Four of these carry the spray tank between a drone's legs. The leg is a 20 mm aluminium tube, and its axis is your datum. The tank's flank runs parallel to it, 14.5 mm away. Two bosses stand on the flank, 21 mm either side of the leg, with M4 threads 7 mm deep; their faces are 13 mm across and 6.5 mm from the leg's axis.

Tank, liquid and battery together put 180 N on each hanger in a hard landing, mostly along the leg. The legs should not be drilled here, and the height must be adjustable at assembly, because moulded tanks vary. Leaks and rinsing water run over it. That makes 1,200 a year.

Height must be adjustable on an undrilled leg, so this is a split clamp. A 20.05 mm bore closes on the tube with one M3 screw across a 1.5 mm slit. At 1 kN of screw tension, 16.5 mm from the leg's axis, each half of the bore presses with about 2.4 kN. With friction of 0.15 it holds some 700 N, against 180 N.

The ring is 25.6 mm outside, so it reaches 12.8 mm toward the tank and passes between the bosses, 1.7 mm off the flank. A pad 54 mm wide and 4 mm thick runs out both ways, its back face 6.5 mm from the axis, flat on the bosses. M4 x 10 screws then enter 6 mm of the 7 mm thread.

The outline is the same all through, so it's milled from 14 mm 6061 flat bar. The 3.5 mm fillets ease the corners between ring, pad and ears.

The part in OpenSCAD (millimetres):

```openscad
// Tank hanger.

$fn = 96;

CLEAR_3 = 3.4;
CLEAR_4 = 4.5;
BOND = 0.1;  // play of a bonded tube in its bore; this clamp has half of it
SLIT = 1.5;
LEG_D = 20;
HANGER_D = 25.6;
HANGER_T = 14;
HANGER_PAD = [6.5, 4, 54];
HANGER_SCREW_Y = 21;
HANGER_EAR = [21, 12];
HANGER_PINCH = 16.5;
HANGER_FILLET = 3.5;
eps = 0.01;

// A hole right through, along x.
module cross_hole(d) {
    rotate([0, 90, 0])
        cylinder(d = d, h = 2 * HANGER_D, center = true);
}

module hanger_outline() {
    back = HANGER_PAD[0];
    thick = HANGER_PAD[1];
    wide = HANGER_PAD[2];
    offset(r = -HANGER_FILLET) offset(delta = HANGER_FILLET) {
        circle(d = HANGER_D);
        translate([-back, -wide / 2])
            square([thick, wide]);
        translate([0, -HANGER_EAR[1] / 2])
            square(HANGER_EAR);
    }
}

module hanger() {
    difference() {
        linear_extrude(HANGER_T, center = true)
            hanger_outline();
        cylinder(d = LEG_D + BOND / 2, h = HANGER_T + 2 * eps, center = true);
        translate([0, -SLIT / 2, -HANGER_T / 2 - eps])
            cube([HANGER_EAR[0] + eps, SLIT, HANGER_T + 2 * eps]);
        for (y = [-HANGER_SCREW_Y, HANGER_SCREW_Y])
            translate([0, y, 0])
                cross_hole(CLEAR_4);
        translate([HANGER_PINCH, 0, 0]) rotate([-90, 0, 0]) {
            cylinder(d = 3, h = 2 * HANGER_EAR[1], center = true);
            cylinder(d = CLEAR_3, h = HANGER_EAR[1]);
        }
    }
}

hanger();
```
